A kiosk's neck is screwed to thin sheet at both ends: to the chest's roof below and to the head's floor above. Each wall needs a reinforcement on its inside, which also locates the joint. Two per kiosk, 2,000 a year.

Datum: the neck's axis on the wall's inner face, x across, y to the rear.

- The wall is 1.52 mm steel in two halves, butt-welded along x = 0. Its screw and dowel holes are 1.2 mm oversize, because the halves scatter.
- The neck has M5 threads at (±44, ±13) and 4 mm dowels at (±28, 0), which stand 5.6 mm out of its end face.
- A grommet in the wall at (0, 0) has a 30 mm rim, 2 mm thick, on the inside.
- Room: 32 mm to the front, 38 mm to the rear and 64 mm to the side, where an air sensor's foam pocket stands on the head's floor.
- Load: 31 N m fore and aft.
- Each joint may turn by no more than 0.5° from square.

This piece does what the scattered wall can't: it holds the true hole pattern and spreads the screws' pull. The moment gives 31,000 / 26 / 2 = 600 N on each screw.

It is DC01 sheet, laser-cut and welded to the wall across the seam. At 3.04 mm it is twice the wall's thickness, so eight times as stiff in bending. With the wall it makes 4.56 mm, and the dowels still pass right through.

The plate is 124 × 54 mm. That puts 18 mm of steel beyond the screws across and 14 mm fore and aft, and it stays within the room. The screw holes are 5.5 mm. The dowel holes are 4.3 mm, so coated parts still go together; the play of 0.15 mm each way at dowels 56 mm apart lets the joint turn by 0.3° at most. The middle hole, 34 mm, leaves 2 mm round the grommet's rim. Its symmetry lets the same piece serve both ends.

The model, in build123d:

```python
"""Neck doubler."""

from build123d import *

DOUBLER_T = 3.04
CLEAR = {2.5: 2.7, 3: 3.4, 4: 4.5, 5: 5.5, 6: 6.6, 8: 9}  # clearance holes
DOWEL_HOLE = 4.3
GROMMET_ROOM = 34
NECK_BOLTS, NECK_DOWEL_X = (88, 26), 28


def four(pitches, centre=(0, 0)):
    """The corners of a rectangular hole pattern."""
    return [(centre[0] + i * pitches[0] / 2, centre[1] + j * pitches[1] / 2) for i in (-1, 1) for j in (-1, 1)]


def pair(x, y=0):
    return [(-x, y), (x, y)]


def joint_holes(bolts, bolt_d, dowel_x, dowel_d, bore):
    """The holes of a bolted and dowelled joint, round its cable way."""
    with BuildSketch() as holes:
        Circle(bore / 2)
        with Locations(four(bolts)):
            Circle(bolt_d / 2)
        with Locations(pair(dowel_x)):
            Circle(dowel_d / 2)
    return holes.sketch


def neck_holes(bore, bolt_d=CLEAR[5], dowel_d=DOWEL_HOLE, more=0):
    return joint_holes(NECK_BOLTS, bolt_d + more, NECK_DOWEL_X, dowel_d + more, bore)


with BuildPart() as doubler:
    with BuildSketch():
        RectangleRounded(NECK_BOLTS[0] + 36, NECK_BOLTS[1] + 28, 5)
        add(neck_holes(GROMMET_ROOM), mode=Mode.SUBTRACT)
    extrude(amount=DOUBLER_T)

result = doubler.part
```
